- Closes a drone's motor pod from below, cools the motor controller and carries a spray nozzle's mount.
- Datum: rotor axis; z up from the arm's axis, x away from the arm's hinge.
- Housing: rim at z = −14.65, 42.7 mm in radius, plus a tail 45 wide that ends at a wall at x = −46.2, which drops behind the cover. Its foam gasket is 1.35 mm thick when pressed. M3 threads at (±25.1, ±25.1) clamp board and cover; a 0.5 mm sealing washer lies under each screw's head.
- Board: 79 mm wide, underside at z = −16. Its hot area, x = 2 to 24, y = ±18, gives 16 W, and 50 W in bursts. Live pins at x = 33. Thermal pad: 1.5 mm when pressed, 5 W/mK.
- Nozzle mount: 34 mm face centred at z = −27, tilted 9° so that its tube leans away from the hinge. Two M3 screws, ±12 across the arm; 3 N m.
- Lamp under x = −35, on a face at z = −23; its lead passes inside. A lens, sealed on with silicone, covers lamp and hole.
- Rain, chemicals, rinsing. 2,000 a year.

Heat asks for metal, and the bosses, tilted seat and thin walls ask for a casting. At 2,000 a year a die for A380 should pay.

The floor is 2 mm thick and the wall 2.6 mm, with draft throughout. Inside, a 23 x 36 mm pedestal rises to 1.5 mm below the board. Through the pad that is 0.0015 / (5 x 0.000828) = 0.36 K/W, so 16 W costs 6 K and a burst 18 K. It stops well short of the live pins.

Four bosses reach z = −16 and meet the board. They set the gasket's squeeze, so the screws can't crush it. From below, recesses 6 mm wide and 3.5 mm deep sink the 3 mm screw heads and their sealing washers, which keep water out of the 3.4 mm holes.

Under the floor, a ring of 36 mm and two bosses are cut to the 9° plane. The nozzle's screws get tapped M3 holes there. They break through into the pod, so threadlocker must seal them. A 4.5 mm hole passes the lamp's lead. Holes are machined after casting, and paint protects the outside.

CAD program (FreeCAD, mm):

```python
"""Pod cover."""

import math
import FreeCAD as App
import Part
from FreeCAD import Vector

CLEAR = {3: 3.4, 4: 4.5, 5: 5.5}
WIRE_HOLE_D = 4.5
POD_D = 86
POD_WALL = 2.6
POD_RIM = -16
POD_BOTTOM = -23
TAIL_X = -46.2
SADDLE_D = 45
CLAMP_GAP = 1
ESC_SCREW_R = 35.5
POD_BOSS_D = 7
SINK_X, SINK_L, SINK_W, SINK_PAD = 13, 23, 36, 1.5  # pedestal under the board's hot area; its edge is 8.5 short of the live pins' centres
COVER_FLOOR = 2
COVER_EDGE = 3
COVER_SEAT = 3.5
LAMP_X = -35
NOZZLE_CANT, NOZZLE_SEAT_Z, NOZZLE_SEAT_D, NOZZLE_SEAT_T, NOZZLE_SCREW_Y = 9, -27, 36, 6, 12
UP = Vector(0, 0, 1)


def sin(degrees):
    return math.sin(math.radians(degrees))


def cos(degrees):
    return math.cos(math.radians(degrees))


def tan(degrees):
    return math.tan(math.radians(degrees))


def polar(radius, angle):
    return radius * cos(angle), radius * sin(angle)


def pattern(radius, count=4, start=45):
    return [polar(radius, start + 360 * k / count) for k in range(count)]


def revolved(profile):
    """The solid of revolution about Z, from (diameter, station) points."""
    points = [Vector(d / 2, 0, z) for d, z in profile]
    return Part.Face(Part.makePolygon(points + points[:1])).revolve(Vector(0, 0, 0), UP, 360)


def box_outline(x0, x1, half, z):
    return Part.makePolygon([Vector(x0, -half, z), Vector(x1, -half, z), Vector(x1, half, z), Vector(x0, half, z), Vector(x0, -half, z)])


def rounded_outline(x0, x1, half, z, corner):
    """A box outline with rounded corners."""
    centres = [(x1 - corner, half - corner), (x0 + corner, half - corner), (x0 + corner, corner - half), (x1 - corner, corner - half)]
    arcs = []
    for k, (x, y) in enumerate(centres):
        arcs.append([Vector(x + corner * cos(a), y + corner * sin(a), z) for a in (90 * k, 90 * k + 45, 90 * k + 90)])
    edges = []
    for arc, following in zip(arcs, arcs[1:] + arcs[:1]):
        edges += [Part.Arc(*arc).toShape(), Part.makeLine(arc[2], following[0])]
    return Part.Wire(edges)


def loft(wires):
    return Part.makeLoft(wires, True, True)


def rod(d, start, end):
    start, end = Vector(start), Vector(end)
    return Part.makeCylinder(d / 2, (end - start).Length, start, end - start)


def spot(place, x=0, y=0, z=0):
    return place.multVec(Vector(x, y, z))


NOZZLE_SEAT = App.Placement(Vector(0, 0, NOZZLE_SEAT_Z), App.Rotation(Vector(0, 1, 0), 180 - NOZZLE_CANT))
POD_PARTING = -CLAMP_GAP / 2
ESC_SCREWS = pattern(ESC_SCREW_R)
RIM_R = POD_D / 2 - (POD_PARTING - POD_RIM) * tan(1)
COVER_TAIL = TAIL_X + 0.3
NOZZLE_SCREWS = [NOZZLE_SEAT * App.Placement(Vector(0, side * NOZZLE_SCREW_Y, 0), App.Rotation()) for side in (1, -1)]
machined = True

floor, half, shy = POD_BOTTOM + COVER_FLOOR, SADDLE_D / 2, 0.3
tail, inside, seat = COVER_TAIL, RIM_R - POD_WALL, NOZZLE_SEAT_D

cover = revolved([(0, POD_BOTTOM), (2 * (RIM_R - COVER_EDGE), POD_BOTTOM), (2 * (RIM_R - shy), POD_BOTTOM + COVER_EDGE), (2 * RIM_R, POD_RIM), (0, POD_RIM)])
cover = cover.fuse(loft([box_outline(tail + shy, 0, half - 1, POD_BOTTOM), box_outline(tail, 0, half, POD_RIM)])).removeSplitter()

# the nozzle's seat: a ring and two bosses
ring = revolved([(seat, POD_BOTTOM), (seat - 2 * shy, POD_BOTTOM - 10), (seat - 4.5, POD_BOTTOM - 10), (seat - 6, POD_BOTTOM)])
boss_r, boss_h = POD_BOSS_D / 2 + 0.5, 6
draft = boss_h * tan(4)
boss_end = Part.makeCone(boss_r - draft, boss_r, boss_h, Vector(NOZZLE_SCREW_Y, 0, POD_BOTTOM - boss_h), UP, 180)
boss_end = boss_end.rotated(Vector(NOZZLE_SCREW_Y, 0, 0), UP, 90)
web = loft([
    box_outline(NOZZLE_SCREW_Y, seat / 2 - 1.5 - draft, boss_r - draft, POD_BOTTOM - boss_h),
    box_outline(NOZZLE_SCREW_Y, seat / 2 - 1.5, boss_r, POD_BOTTOM),
])
boss = boss_end.fuse(web).removeSplitter()
bosses = [boss.rotated(Vector(0, 0, 0), UP, angle) for angle in (90, 270)]
cover = cover.multiFuse([ring] + bosses).removeSplitter()
cover = cover.cut(Part.makeCylinder(seat / 2 + 3, 12).transformed(NOZZLE_SEAT.toMatrix()))

cavity = revolved([(0, floor), (2 * (inside - 1.5), floor), (2 * (inside - 0.2), floor + 1.3), (2 * inside, POD_RIM), (0, POD_RIM)])
cavity = cavity.fuse(loft([
    box_outline(tail + POD_WALL + shy, 0, half - POD_WALL - 1, floor),
    box_outline(tail + POD_WALL, 0, half - POD_WALL, POD_RIM),
])).removeSplitter()
cover = cover.cut(cavity)

post_r, post_h = POD_BOSS_D / 2 + 0.8, POD_RIM - floor
draft = post_h * tan(3)
post = Part.makeCone(post_r + draft, post_r, post_h, Vector(ESC_SCREW_R, 0, floor))
web = loft([
    box_outline(ESC_SCREW_R, inside + 0.5 + draft, POD_BOSS_D / 2 + draft, floor),
    box_outline(ESC_SCREW_R, inside + 0.5, POD_BOSS_D / 2, POD_RIM),
])
post = post.fuse(web).removeSplitter()
posts = [post.rotated(Vector(0, 0, 0), UP, 45 + 90 * k) for k in range(4)]
cover = cover.multiFuse(posts).removeSplitter()

sink_top, sink_foot = POD_RIM - SINK_PAD, floor - 0.5
draft = (sink_top - sink_foot) * tan(3)
sink = loft([
    rounded_outline(SINK_X - SINK_L / 2 - draft, SINK_X + SINK_L / 2 + draft, SINK_W / 2 + draft, sink_foot, 2 + draft),
    rounded_outline(SINK_X - SINK_L / 2, SINK_X + SINK_L / 2, SINK_W / 2, sink_top, 2),
])
cover = cover.fuse(sink).removeSplitter()

if machined:
    for x, y in ESC_SCREWS:
        cover = cover.cut(rod(CLEAR[3], (x, y, POD_BOTTOM), (x, y, 0)))
        cover = cover.cut(rod(6, (x, y, POD_BOTTOM), (x, y, POD_BOTTOM + COVER_SEAT)))
    for screw in NOZZLE_SCREWS:
        cover = cover.cut(rod(3, spot(screw, z=1), spot(screw, z=-NOZZLE_SEAT_T - 1)))
    cover = cover.cut(rod(WIRE_HOLE_D, (LAMP_X, 0, POD_BOTTOM - 1), (LAMP_X, 0, 0)))

result = cover.removeSplitter()
Part.show(result)
```
